A 60 mm mecanum wheel is closed by two identical carriers, back to back; design the one for left-hand wheels. Measure from the plane where they meet, along the axle.

Nine rollers turn on 2 × 30 steel pins. Their centres lie in that plane, 24.3 from the axle and 40° apart, tilted 45° on a left-hand helix. Roller cores are 25 long; treads are 11.4 across the middle and 8.6 at the ends. Only treads may touch the floor, and they give up to 0.6 mm.

A hub stem 8.8 in diameter passes through, with a key 2 wide reaching 6 from the axle. The hub's body, 29.9 across, seats 2 above the plane and ends at 13.9. Four 2.2 mm screws join everything at radius 12.3, the first 45° from the key. On the motor side, bolt heads start at 17.3.

One roller may carry 4.4 N; drive torque peaks at 0.08 N m. Quantity: 32,000 a year, in a bright colour.

Nine angled seats in one piece, 32,000 times a year, point to injection moulding. ABS takes colour well and is strong enough: with a roller loaded at its end, 4.4 N on about 1.7 mm of a 2 mm pin is 1.3 MPa.

A 2 mm web carries the screw holes and the key slot, and a cup with a 2 mm wall surrounds the hub. Nine petals spring from the cup, each with a flat face square to its roller, 0.25 mm from the core's end. They stop at 29.1 mm radius, 0.9 mm inside the treads, so a squashed tread still keeps them off the floor.

The pin pockets open along the axle, so no slides are needed for them. Their cheeks pinch each pin by 0.08 mm behind a flared mouth; the rollers stay put until the second carrier goes on. A peg and a hole, 20° either side of the key, clock two identical carriers together.

The petals are widest along a cone, where the mould parts, and are cored from behind to limit sink. At 15.3 mm the crest clears the bolt heads by 2 mm.

CAD program (CadQuery, mm):

```python
"""Left carrier."""

import math
import cadquery as cq

WHEEL_R, WHEEL_W, ROLLERS, ROLLER_SKEW = 30, 30.6, 9, 45
ROLLER_R = 5.7
ROLLER_END_R = 4.3
ROLLER_AT = WHEEL_R - ROLLER_R
CORE_L = 25
PIN_D, PIN_L, PIN_PLAY, PIN_END_PLAY = 2, 30, 0.05, 0.2
PIN_GRIP, POCKET_LEAD = 0.08, 0.5  # a pocket's cheeks pinch the pin, so that each roller stands in one carrier until the other is on
LOBE_FACE = CORE_L / 2 + 0.25
FACE_R, BACK_R, BACK_Z = 18.5, 16.5, 11.8  # the petals spring from the carrier's crest and, behind it, from the cup
PETAL_TIP_R, PETAL_TIP_ANGLE = WHEEL_R - 0.9, 23  # inside the treads by more than a loaded roller gives, so that only rollers meet the floor
PETAL = [(-5, 26.5, 3.4), (2, 24.6, 1.8), (8.5, 23.6, 0.9), (14, 23.7, 1), (15.5, 26, 2.6), (17.5, 28.2, 4.4), (PETAL_TIP_ANGLE, PETAL_TIP_R, 5.4), (29, 28.3, 4.7)]
PETAL_ROOT, PETAL_FULLNESS, PETAL_SECTIONS = 4, 2.8, 19  # the angle at which the first row springs; a fullness of 2 is an ellipse
RIM_R, RIM_Z, RIM_SLOPE = 23, 13, 1 / 3  # the petals are widest on this cone, where the mould parts
BAY_X, BAY_ROOF, BAY_DRAFT = 17.5, ROLLER_END_R + 0.5, 0.7  # the room for a roller's end: from the axle, and over the pin
HOLLOW_AT, HOLLOW_TURN, HOLLOW_SIZE, HOLLOW_TOP = (18, 12), -20, (8, 3.2), 12.7  # cores each petal out from behind
CUP_R, CUP_WALL, WEB, CUP_DRAFT = 15.05, 2, 2, 0.2
PEG_D, PEG_H, PEG_R, PEG_ANGLE = 2.4, 1.6, 8.5, 20  # clocks one carrier to the other
HUB_TOP = 13.9
HUB_SCREWS = 4
HUB_SCREW_R = 12.3
TAPPING_CLEAR = 2.4
STEM_R = 4.4
KEY_W = 2
KEY_REACH = 1.6
KEY_PLAY = 0.2


def about_z(v, angle):
    """A vector turned about z."""
    c, s = math.cos(math.radians(angle)), math.sin(math.radians(angle))
    return cq.Vector(v.x * c - v.y * s, v.x * s + v.y * c, v.z)


def rim_height(r):
    return RIM_Z - RIM_SLOPE * (r - RIM_R)


def petal_section(turn):
    """A closed line round all nine petals: on the cup at a turn of -90, along their widest line at 0, on the crest at 90."""
    reach, sag = abs(math.cos(math.radians(turn))), min(math.sin(math.radians(2 * turn)), 0)
    root_r, root_z, fullness = (FACE_R, WHEEL_W / 2, PETAL_FULLNESS) if turn > 0 else (BACK_R, BACK_Z, 2)
    rise, pitch, petal = math.sqrt(1 - reach ** fullness), 360 / ROLLERS, []
    for k, (angle, r, belly) in enumerate(PETAL):
        root = about_z(cq.Vector(root_r, 0, 0), PETAL_ROOT + k * pitch / len(PETAL))
        height = rim_height(r) + (root_z - rim_height(r)) * rise + belly * sag
        petal.append(root + (about_z(cq.Vector(r, 0, 0), angle) - root) * reach + cq.Vector(0, 0, height))
    way = (petal[1] - about_z(petal[-1], -pitch)) * 0.5
    line = cq.Edge.makeSpline(
        [*petal, about_z(petal[0], pitch)],
        tangents=[way, about_z(way, pitch)],
        parameters=list(range(len(petal) + 1)),
        scale=False,
    )
    return cq.Wire.assembleEdges(
        [line.rotate(cq.Vector(0, 0, 0), cq.Vector(0, 0, 1), k * pitch) for k in range(ROLLERS)]
    )


def along_roller(s, off=0.0):
    """y and z of a place s along a roller's pin, and off to its upper side."""
    skew = math.radians(ROLLER_SKEW)
    return s * math.sin(skew) - off * math.cos(skew), s * math.cos(skew) + off * math.sin(skew)


def roller_bay():
    """The room for a roller's end, open along the axle: it leaves the petal a face square to the roller."""
    side = (
        cq.Workplane("XZ")
        .polyline([(BAY_X, 0), (WHEEL_R, 0), (WHEEL_R, RIM_Z), (BAY_X + BAY_DRAFT, RIM_Z)])
        .close()
        .extrude(WHEEL_R, both=True)
    )
    return (
        cq.Workplane("YZ")
        .polyline([along_roller(LOBE_FACE, BAY_ROOF), along_roller(0, BAY_ROOF), along_roller(LOBE_FACE, -2 * BAY_ROOF)])
        .close()
        .extrude(2 * WHEEL_R)
        .intersect(side)
    )


def pin_pocket():
    """In a petal's face: open along the axle, and flared at its mouth."""
    r, end, cheek = PIN_D / 2 + PIN_PLAY, PIN_L / 2 + PIN_END_PLAY, (PIN_D - PIN_GRIP) / 2
    (wall, heel), mouth = along_roller(end, -r), cheek + 2 * POCKET_LEAD
    cheeks = (
        cq.Workplane(cq.Plane((ROLLER_AT, 0, 0), (0, *along_roller(1)), (0, *along_roller(0, 1))))
        .polyline(both_sides([(LOBE_FACE - POCKET_LEAD, mouth), (LOBE_FACE + POCKET_LEAD, cheek), (end + 1, cheek)]))
        .close()
        .extrude(WHEEL_R, both=True)
    )
    return (
        cq.Workplane("YZ")
        .workplane(offset=ROLLER_AT)
        .polyline([along_roller(0, r), (wall + POCKET_LEAD, 0), (wall, heel), along_roller(end, r)])
        .close()
        .extrude(mouth + 1, both=True)
        .intersect(cheeks)
    )


def petal_hollow():
    x, y = HOLLOW_AT
    return (
        cq.Workplane("YX", origin=(0, 0, HOLLOW_TOP))  # looks down, with x and y swapped
        .center(y, x)
        .slot2D(*HOLLOW_SIZE, 90 - HOLLOW_TURN)
        .extrude(HOLLOW_TOP - WEB, taper=-1.5)
        .faces(">Z")
        .edges()
        .fillet(0.8)
    )


def make_right_carrier():
    """Two of these, back to back, hold the rollers on a right-hand helix."""
    top, outer, lip = WHEEL_W / 2, CUP_R + CUP_WALL, FACE_R - 0.1
    petals = cq.Solid.makeLoft([petal_section(180 * k / (PETAL_SECTIONS - 1) - 90) for k in range(PETAL_SECTIONS)])
    cup = (
        cq.Workplane("XZ")
        .polyline([(0, 0), (outer, 0), (outer + CUP_DRAFT, RIM_Z), (0, RIM_Z)])
        .close()
        .revolve(360, (0, 0, 0), (0, 1, 0))
    )
    inside = (
        cq.Workplane("XZ")
        .polyline([(lip, top + 0.05), (lip, top + 1), (0, top + 1), (0, WEB), (CUP_R, WEB), (CUP_R + CUP_DRAFT, HUB_TOP - 0.3)])
        .radiusArc((lip, top + 0.05), 4)
        .close()
        .revolve(360, (0, 0, 0), (0, 1, 0))
    )
    carrier = cq.Workplane(obj=petals).union(cup).cut(inside)

    for room in (roller_bay(), pin_pocket(), petal_hollow()):
        rooms = cq.Workplane("XY").polarArray(0, 0, 360, ROLLERS).eachpoint(lambda at: room.val().moved(at))
        carrier = carrier.cut(rooms)

    peg_x, peg_y = PEG_R * math.cos(math.radians(PEG_ANGLE)), PEG_R * math.sin(math.radians(PEG_ANGLE))
    openings = (
        cq.Workplane("XY")
        .circle(STEM_R + 0.1)
        .extrude(WEB)
        .moveTo(STEM_R, 0)
        .rect(2 * KEY_REACH + KEY_PLAY, KEY_W + KEY_PLAY)
        .extrude(WEB)
    )
    screws = (
        cq.Workplane("XY")
        .polarArray(HUB_SCREW_R, 180 / HUB_SCREWS, 360, HUB_SCREWS)
        .circle(TAPPING_CLEAR / 2)
        .extrude(WEB)
    )
    peg_hole = cq.Workplane("XY").center(peg_x, -peg_y).circle(PEG_D / 2 + 0.1).extrude(WEB)
    peg = cq.Workplane("YX").center(peg_y, peg_x).circle(PEG_D / 2).extrude(PEG_H, taper=8)
    return carrier.cut(openings).cut(screws).cut(peg_hole).union(peg)


def both_sides(half):
    return [(x, -y) for x, y in half] + half[::-1]


result = make_right_carrier().mirror("XZ")
```
